Closes the side of a robot forearm over its motor. Distances run from the rear end of the forearm tube.

- Tube: 54 mm outside, 225 mm long, with a slot 35 mm wide from 40 mm to its front end.
- Drive, on an axis 21.6 mm beside the tube's: motor 22 mm in diameter from 51 to 129 mm, clutch 32 mm from 129 to 155 mm, a gear up to 182 mm.
- M3 threads on the drive's side: at 13 mm, under the tube's 3 mm wall, and at 217 mm, in an inner housing 48 mm in diameter that the slot lays bare.
- Ahead of the tube's end lies the next housing; don't cover the seam.
- A sterile drape slides over it, and hands guide the arm here.
- The motor takes 12 W, for short spells.
- 200 a year.

Saddle, bulge and bosses in one thin shell would need a mould with a deep core. At 200 a year it is printed from PA12 powder instead, and painted.

The section is a slot 39 mm wide whose round top is centred on the drive's axis. With a 2 mm wall that leaves 1.5 mm round the clutch. The underside is cut to the tube's 54 mm, so it sits down on it.

It runs from 4 to 224.5 mm and stops just short of the tube's end. The rear slopes down at 26°. A drape is drawn on from the front, and a square end would meet it there with a face 14 mm high. So the front slopes too, at 45° from 3 mm above the top of the tube, which still covers the screw's head. The slope is flat and the tube is round, so at its two corners the front face is still nearly 8 mm high. The outer edges of both ends are rounded to 2 mm, which leaves the wall its 2 mm.

Two M3 screws hold it, and both heads are sunk. The front one's seat lies 31 mm from the tube's axis. At that height the rear head would stand nearly 1.5 mm out of the slope, where it could tear a drape or a glove, so its seat lies at 29 mm: this sinks the head by 0.5 mm, and leaves 2 mm of plastic under it. The front screw is 12 mm long and the rear one 10, as a longer one would stand 3 mm out inside the forearm, where cables run. The rear boss rests on the tube. The front one reaches 3 mm further, through the slot, and rests on the inner housing; without that, its screw would pull the shell in.

CAD program (build123d, mm):

```python
"""Drive cover. The dark bulge along the forearm, over motor and clutch.

x runs forward along the tube's axis, with the tube's rear end at x = 100; z points to the drive.
"""

import functools
import math
from build123d import *

TUBE_START = 100
TUBE_END = 325
TUBE_D = 54
SOCKET_D = 48
DRIVE_ANGLE = 188
DRIVE_COVER_D = 39
NECK_SCREW_X = (113, 131)
ROLL_SCREW_X = (301, 317)
SPUR_MODULE = 0.6
WHEEL_TEETH = 54
PINION_TEETH = 18
SPUR_CENTRES = SPUR_MODULE * (WHEEL_TEETH + PINION_TEETH) / 2
CLEARANCE = {2: 2.4, 2.5: 2.9, 3: 3.4, 4: 4.5, 5: 5.5, 6: 6.6, 8: 9, 10: 11}  # ISO 273
COUNTERBORE = {2: 4.4, 2.5: 5, 3: 6.5, 4: 8, 5: 10, 6: 11, 8: 15, 10: 18}


def sin(angle):
    return math.sin(math.radians(angle))


def cos(angle):
    return math.cos(math.radians(angle))


def tan(angle):
    return math.tan(math.radians(angle))


def outline(*corners):
    """A sketch through corners (u, v); a third number rounds that corner, or chamfers it if it is negative."""
    anticlockwise = sum(a[0] * b[1] - b[0] * a[1] for a, b in zip(corners, corners[1:] + corners[:1])) > 0
    with BuildSketch() as sketch:
        Polygon(*[corner[:2] for corner in corners[::1 if anticlockwise else -1]], align=None)
        for u, v, *edge in corners:
            if edge:
                vertex = sketch.vertices().sort_by_distance((u, v, 0))[0]
                fillet(vertex, edge[0]) if edge[0] > 0 else chamfer(vertex, -edge[0])
    return sketch.sketch


def turned(*corners):
    """The half section of a round piece, from corners (diameter, z[, edge]), to be revolved about Z."""
    return Plane.XZ * outline(*[(d / 2, *rest) for d, *rest in corners])


def inset(sketch, by):
    with BuildSketch() as smaller:
        add(sketch)
        if by:
            offset(amount=-by, kind=Kind.INTERSECTION)
    return smaller.sketch


def at(x, y, z, way=(0, 0, 1)):
    """A place whose z points the given way: out of a hole, or toward a screw's head."""
    return Location(Plane((x, y, z), z_dir=way))


def round_x(x, radius, angles, y=0):
    return [at(x, y + radius * cos(angle), radius * sin(angle), (0, cos(angle), sin(angle))) for angle in angles]


def within(frame, places):
    return [frame * place for place in places]


def sunk(places, depth):
    return [place * Pos(0, 0, -depth) for place in places]


@functools.cache
def hole_form(*steps, point=False):
    """The room of a hole along -Z, from steps (diameter, depth); point ends it in a 140 degree drill's cone."""
    tip = steps[-1][1] + point * steps[-1][0] / 2 * tan(20)
    with BuildPart() as form:
        revolve(turned((0, -steps[0][1]), *[(d, -depth) for d, depth in steps], (0, -tip)), Axis.Z)
    return form.part


def counterbored(size, depth, above):
    """From the face that the head bears on."""
    return hole_form((COUNTERBORE[size], -above), (COUNTERBORE[size], 0), (CLEARANCE[size], 0), (CLEARANCE[size], depth))


def cut(form, places):
    with Locations(*places):
        add(form, mode=Mode.SUBTRACT)


UP = (Align.CENTER, Align.CENTER, Align.MIN)
ALONG = Rot(0, 90, 0)
DRIVE_COVER_SCREWS = [round_x(x, seat, [DRIVE_ANGLE])[0] for x, seat in ((NECK_SCREW_X[0], 29), (ROLL_SCREW_X[1], 31))]  # the rear head lies lower, under the slope
DRIVE_SIDE = Rot(DRIVE_ANGLE - 90, 0, 0)  # turns +z toward the drive, as it lies on the arm

start, end = TUBE_START + 4, TUBE_END - 0.5

def body(wall):
    with BuildPart() as solid:
        with BuildSketch(Plane.YZ.offset(start + wall)):
            with Locations((0, SPUR_CENTRES / 2)):
                SlotCenterToCenter(SPUR_CENTRES, DRIVE_COVER_D - 2 * wall, rotation=90)
        extrude(amount=end - start - 2 * wall)
        nose = outline((start - 1, 0), (end + 1, 0), (end + 1, TUBE_D / 2 + 2), (end - 20, 50), (start + 42, 50), (start - 1, TUBE_D / 2 + 2))
        extrude(Plane.XZ * inset(nose, wall), 30, both=True, mode=Mode.INTERSECT)
        if not wall:  # the outer edges of both ends, where drape and gloves pass
            fillet([edge for edge in solid.edges() if edge.center().Z > 1 and abs(edge.tangent_at(0.5).X) < 0.99], 2)
    return solid.part

screws = within(DRIVE_SIDE.inverse(), DRIVE_COVER_SCREWS)
with BuildPart() as cover:
    add(body(0))
    add(body(2), mode=Mode.SUBTRACT)
    with BuildPart():
        with Locations(*sunk(screws, 12)):
            Cylinder(6, 30, align=UP)  # wide enough to join the front wall
        add(body(1), mode=Mode.INTERSECT)
    revolve(ALONG * turned((0, 0), (TUBE_D, 0), (TUBE_D, TUBE_END), (0, TUBE_END)), Axis.X, mode=Mode.SUBTRACT)
    with Locations(screws[1]):  # this boss reaches through the slot to the inner housing
        Cylinder(4.5, 31 - SOCKET_D / 2 + 0.05, align=(Align.CENTER, Align.CENTER, Align.MAX))
    cut(counterbored(3, 12, 15), screws)

result = cover.part
```
